The heel spring of a prosthetic foot is a carbon-epoxy blade 5.3 mm thick, held up against another blade by two M6 x 12 countersunk screws from above. I need the part that each screw pulls on from below.

Datum: the heel blade's underside, on the screw axis. The hole through the blade is Ø9. The screw's tip ends 1.0 mm below the datum. The rubber-like sole lies about 6 mm below the datum and comes closer as the foot loads, so nothing sharp may face it.

Allow for a pull of 5.3 kN on each screw at every step, prying included: the heel's load bends the blade with 127 N m over an edge 12 mm behind the two screws. The laminate must not be crushed. The part is bonded into the blade so that it stays put while the screw is tightened from above. Sweat reaches it. We need 3,000 a year.

A flanged sleeve puts the thread inside the blade's own thickness, so little hangs below. Stainless 303 turns and taps cleanly from bar, but the sulphur that it owes this to lets sweat pit it. The part is made of stainless 316 instead, which turns and taps more slowly, from bar drawn to a yield of 650 MPa or more for the head's sake. A stainless screw can seize in 316, so it is turned in slowly by hand.

The shank is Ø8.9, which leaves 0.1 mm in the hole for adhesive. It is 5 mm long, 0.3 short of the blade's upper face, so the screw clamps the laminate and not the sleeve's end. The M6 thread runs right through, and the screw engages about 6 mm of it.

The head is Ø18. The screw is tightened to about 6 kN, more than the pull, so that the blades do not part at every step. The head's ring of 191 mm² round the hole then presses on the laminate with 6,000 / 191 = 31.4 MPa; carbon-epoxy bears over 100 MPa across its plies. As a plate held at the shank, where it is 2.45 mm thick, the head bends at about 1.04 × 31.4 × 9² / 2.45² = 441 MPa, which soft bar would not stand and the drawn bar does. Each step adds a part of its pull to this: the drawn bar yields only from 6 × 650 / 441 = 8.8 kN, which leaves room for 2.8 kN, over half of the pull, and the rest only eases the blades' pressure on each other. The head is only 2.5 mm high, domed from a rim of 0.6 mm to a flat of Ø8.5, and tumbled, so that the sole can touch it without being cut.

CAD program (build123d, mm):

```python
"""Threaded sleeve."""

from build123d import *

# Stainless 316 bar, drawn to a yield of 650 MPa or more; the screw is tightened to about 6 kN
HEEL_SCREW_D = 6
SLEEVE_HEAD_D, SLEEVE_HEAD_H, SLEEVE_RIM_H, SLEEVE_FLAT_D = 18, 2.5, 0.6, 8.5
SLEEVE_D, SLEEVE_L, SLEEVE_PLAY, SLEEVE_CHAMFER = 9, 5, 0.1, 0.3

head, r, thread = SLEEVE_HEAD_D / 2, (SLEEVE_D - SLEEVE_PLAY) / 2, HEEL_SCREW_D / 2
with BuildPart() as sleeve:
    with BuildSketch(Plane.XZ):
        with BuildLine():
            Polyline((SLEEVE_FLAT_D / 2, -SLEEVE_HEAD_H), (thread, -SLEEVE_HEAD_H), (thread, SLEEVE_L), (r - SLEEVE_CHAMFER, SLEEVE_L), (r, SLEEVE_L - SLEEVE_CHAMFER), (r, 0), (head, 0), (head, -SLEEVE_RIM_H))
            RadiusArc((head, -SLEEVE_RIM_H), (SLEEVE_FLAT_D / 2, -SLEEVE_HEAD_H), SLEEVE_HEAD_D)
        make_face()
    revolve(axis=Axis.Z)

result = sleeve.part
```
